- Job: one of two level tracks on which the cross carriage of a ceiling-mounted X-ray stand rolls.
- Datum: mid-length; y from the moving carriage's plate; z from the underside of the running strip.
- Ends meet plates at x = ±791.
- Strip: hard, 4 thick, y 7 to 37, pinned at x = 0 and ±700, y = 29. Load rollers run on it.
- Counter rollers reach up to z = 80; side rollers reach y = 64.
- Toothed rack, 20 × 20, backs at y = 64 and z = 80; M6 at x = −530, −230, 70, 370, z = 72.
- Limit cams stand on z = 90 at x = −390 and 510; M5 at ±18 from there, y = 33.
- Cover panel below: M5 at x = 0 and ±600, y = 44.
- Load: one roller with 8 kN, or two, 472 apart, with 5 kN each.
- Indoors; 100 a year.

All rollers work from one side, between a floor, a roof and a back, which is the shape of a channel. I take laser-welded S355 channel, 100 high, 70 deep and 10 thick, sawn to 1,582 mm. The inside is 80 high and its back lies at y = 64, so the rollers fit without milling.

Along its length, one roller of 8 kN in the middle gives 3.16 kN m, and 3.16 × 10⁶ / 65,500 = 48 MPa. The open section also twists under the rollers; how far is to be tested. The lower flange decides the thickness. A roller of 8 kN stands about 48 mm from the back and bends a strip of flange roughly 100 wide: 8,000 × 48 / (100 × 10² / 6) = 230 MPa, against a yield of 355. At 8 mm it would be 360 MPa.

The M5 and M6 holes are tapped right through the 10 mm walls, so nothing needs a nut inside the track. Three 4.5 mm holes take the strip's pins.

The part in CadQuery (millimetres):

```python
"""Right cross beam."""

import math
import cadquery as cq

BOTH = (-1, 1)


def row(count, pitch, middle=0):
    return [middle + (k - (count - 1) / 2) * pitch for k in range(count)]


PLATE = 20  # structural plates
MOUTH, WEB, WEB_WALL = 4, 64, 10
RAIL_Y = 826
STRIP_PIN_D = 4.5
BEAM_PINS = [(x, 29) for x in row(3, 700)]
CROSS_RANGE = (-450, 450)
WINDOW_HALF = 415
BEAM_HEIGHT, BEAM_END = 100, 15
BEAM_GAP = BEAM_HEIGHT - 2 * WEB_WALL
BEAM_HALF = RAIL_Y - PLATE - BEAM_END
DECK_HALF = (WINDOW_HALF - MOUTH, 326)
CROSS_RACK_TEETH = 160
RACK_PITCH = math.pi * 2

CROSS_PINION_Y = 80
RACK_SCREW_D = 6
CROSS_RACK_SCREWS = [
    (x, BEAM_GAP - 8)
    for x in row(int(CROSS_RACK_TEETH * RACK_PITCH // 300) + 1, 300, -CROSS_PINION_Y)
]
CROSS_SENSOR_Y = -60
BEAM_TOP = BEAM_GAP + WEB_WALL
CAM_SCREW_D = 5
CROSS_CAM_SCREWS = [(-CROSS_SENSOR_Y - limit + a * 18, 33) for limit in CROSS_RANGE for a in BOTH]

PANEL_SCREW_D = 5
BEAM_PANEL_SCREWS = [(x, WINDOW_HALF + 40 - DECK_HALF[0]) for x in row(3, 600)]

# Channel, open towards -y
beam = (
    cq.Workplane("YZ")
    .polyline(
        [
            (MOUTH, -WEB_WALL),
            (WEB + WEB_WALL, -WEB_WALL),
            (WEB + WEB_WALL, BEAM_TOP),
            (MOUTH, BEAM_TOP),
            (MOUTH, BEAM_GAP),
            (WEB, BEAM_GAP),
            (WEB, 0),
            (MOUTH, 0),
        ]
    )
    .close()
    .extrude(BEAM_HALF, both=True)
)

# Pin and panel screw holes in the lower flange
beam = (
    beam.copyWorkplane(cq.Workplane("XY"))
    .pushPoints(BEAM_PINS)
    .circle(STRIP_PIN_D / 2)
    .cutBlind(-WEB_WALL)
)
beam = (
    beam.copyWorkplane(cq.Workplane("XY"))
    .pushPoints(BEAM_PANEL_SCREWS)
    .circle(PANEL_SCREW_D / 2)
    .cutBlind(-WEB_WALL)
)

# Rack screw holes in the web
beam = (
    beam.copyWorkplane(cq.Workplane("XZ", origin=(0, WEB, 0)))
    .pushPoints(CROSS_RACK_SCREWS)
    .circle(RACK_SCREW_D / 2)
    .cutBlind(-WEB_WALL)
)

# Cam screw holes in the upper flange
beam = (
    beam.copyWorkplane(cq.Workplane("XY", origin=(0, 0, BEAM_GAP)))
    .pushPoints(CROSS_CAM_SCREWS)
    .circle(CAM_SCREW_D / 2)
    .cutBlind(WEB_WALL)
)

result = beam
```
